This bar is the lowest member of a slatted shutter on a tool trolley, the one the hand moves. Its ends run in grooves 7.2 mm wide whose floors are 503 mm apart. Above it hangs the first slat, ending in a 3.7 mm bead on a 1 mm neck, made for a joint that turns from 3 degrees one way to 34 the other. Taking the bar's lower edge as datum, four M3 screws pass through it at 11 mm height, 35.5 and 106.5 mm either side of the middle, clamping a finger pull in front and a steel strip behind; the strip reaches up to 21 mm. The hand brings 35 N up or down, and at the bottom the bar lands on rubber stops 200 mm either side of the middle. Yearly need is 3,000, for indoor use.

Everything except the screw holes runs the full length, which suits an extrusion: 6063-T6, sawn, drilled and coated.

At 6 mm thick the bar has 1.2 mm of play in the grooves, and at 500.5 mm long it has 2.5 mm between their floors. The socket's bore is 4.2 mm, 0.25 mm clear all round the bead. The sides of its mouth are angled to meet the neck at the two ends of its swing, and the bead can enter only endwise.

The socket's centre is 21 mm up, level with the strip's top edge.

Walls are 1.2 mm beside and below a hollow core, and 0.9 mm round the socket's bore above it. Tightening the screws would squeeze the hollow, so a solid web 5.4 mm high joins the walls at screw height, and the 3.4 mm holes pass through it.

CAD program (CadQuery, mm):

```python
"""Bottom bar."""

from math import cos, radians, tan
import cadquery as cq

SLAT_L = 500.5
SLAT_T = 6
BEAD, NECK, HINGE_PLAY = 3.7, 1, 0.25
FOLD_RANGE = (-3, 34)  # what the socket's mouth leaves the neck
BOTTOM_BAR_H = 21
PULL_Z = 11
PULL_SCREWS_X = [71 * (i - 1.5) for i in range(4)]
M3_CLEAR = 3.4


def socket_body(bottom, low, top, wall):
    """Body of a slat from bottom up to the socket, which is centred at top; it is hollow from low on."""
    bore = BEAD / 2 + HINGE_PLAY
    body = (
        cq.Workplane("YZ")
        .center(0, (bottom + top) / 2)
        .rect(SLAT_T, top - bottom)
        .extrude(SLAT_L / 2, both=True)
    )
    socket = cq.Workplane("YZ", origin=(0, 0, top))
    body = body.union(socket.circle(SLAT_T / 2).extrude(SLAT_L / 2, both=True))
    body = body.cut(socket.circle(bore).extrude(SLAT_L / 2, both=True))

    # the mouth's sides lie against the next slat's neck at the two ends of its fold
    half = (FOLD_RANGE[1] - FOLD_RANGE[0]) / 2
    inner = NECK / cos(radians(half)) + 0.1
    outer = inner + 2 * SLAT_T * tan(radians(half))
    mouth = (
        socket.polyline([(-inner / 2, 0), (inner / 2, 0), (outer / 2, SLAT_T), (-outer / 2, SLAT_T)])
        .close()
        .extrude(SLAT_L / 2, both=True)
        .rotate((0, 0, top), (1, 0, top), sum(FOLD_RANGE) / 2)
    )
    body = body.cut(mouth)
    body = (
        body.edges("|X")
        .edges(cq.selectors.BoxSelector((-SLAT_L, -SLAT_T, top + 0.5), (SLAT_L, SLAT_T, top + SLAT_T)))
        .fillet(0.2)
    )

    high = top - SLAT_T / 2
    hollow = (
        cq.Workplane("YZ")
        .center(0, (low + high) / 2)
        .rect(SLAT_T - 2 * wall, high - low)
        .extrude(SLAT_L / 2, both=True)
        .edges("|X")
        .fillet(0.6)
    )
    return body.cut(hollow)


part = socket_body(0, 1.2, BOTTOM_BAR_H, 1.2).faces("<Z").edges("|X").fillet(1)

# a web between the walls takes the clamping of the pull's screws
web = (
    cq.Workplane("YZ")
    .center(0, PULL_Z)
    .rect(SLAT_T, M3_CLEAR + 2)
    .extrude(SLAT_L / 2, both=True)
)
screws = (
    cq.Workplane("XZ")
    .pushPoints([(x, PULL_Z) for x in PULL_SCREWS_X])
    .circle(M3_CLEAR / 2)
    .extrude(SLAT_T, both=True)
)

result = part.union(web).cut(screws)
```
